Boards enter an etching machine through an open-topped feed bay. A cover is needed that closes the bay and leads its fumes into a hood.

- The bay is 118 mm wide and 382 mm deep inside. Its front left inside corner is the datum.
- Ledges 8 mm wide run along the front and rear walls. Two conveyor rails, 10 mm wide, lie level with them, with their middles 53 and 259 mm from the front. The bay's front, rear and left walls rise 10 mm above the ledges, and the chamber wall 150 mm. The left wall is cut away from 56 to 256 mm from the front, where boards enter.
- The hood stands on the cover against the chamber wall, which is the bay's right side. Inside, it spans 79 to 118 mm from the left and 54 to 282 mm from the front. Its three PVC walls are 5 mm thick, and it weighs about 0.5 kg.
- Up to 1 m³/min of air may pass into the hood.
- Cover and hood lift off together for cleaning, once a screw in the hood's front is out.
- The board should be visible from above; ferric chloride fumes rise from below.
- Yearly need: 60.

The cover is a loose plate of clear PVC, 8 mm thick, routed from sheet. Clear PVC shows the board, withstands the fumes and can be cemented to the hood's walls.

It measures 117 x 381 mm, which leaves 0.5 mm of play on every side, so it drops in and lifts out by hand. It rests 7.5 mm deep on each ledge, and the two rails support it between them. Its top stays 2 mm below the tops of the bay's front, rear and left walls.

The opening for the hood is a notch, open toward the chamber wall, because that wall closes the hood's fourth side. Its edges line up with the inside of the hood, so the three hood walls stand on the plate with their full thickness. The notch's inside corners have a 3 mm radius from the cutter.

Even if the whole 1 m³/min came this way, the air would move slowly: 0.0167 m³/s through 0.039 × 0.228 m is 1.9 m/s.

The model, in OpenSCAD:

```openscad
// Feed cover, drawn as seen from below: x runs left from the chamber wall,
// y runs back from the front wall's outer face, 8 mm before the datum,
// and z runs down from the cover's top.

$fn = 96;

WALL = 10;  // rigid PVC sheet
PANE = 8;
THIN = 5;
CORNER = 3;
PLAY = 0.5;  // on every side of the cover
DEPTH = 400;
REAR_Y = DEPTH - WALL;
CHAMBER_X0 = 128;
PLENUM_Y = 295;
HOOD_W = 44;
HOOD_Y = 57;

length = CHAMBER_X0 - WALL;

// A rectangle between four edges, with corner radius r.
module span(u0, u1, v0, v1, r = 0) {
    offset(r = r)
        translate([u0 + r, v0 + r])
            square([u1 - u0 - 2 * r, v1 - v0 - 2 * r]);
}

linear_extrude(height = PANE)
    difference() {
        span(PLAY, length - PLAY, PANE + PLAY, REAR_Y - PLAY);
        span(-WALL, HOOD_W - THIN, HOOD_Y + THIN, PLENUM_Y - THIN, CORNER);
    }
```
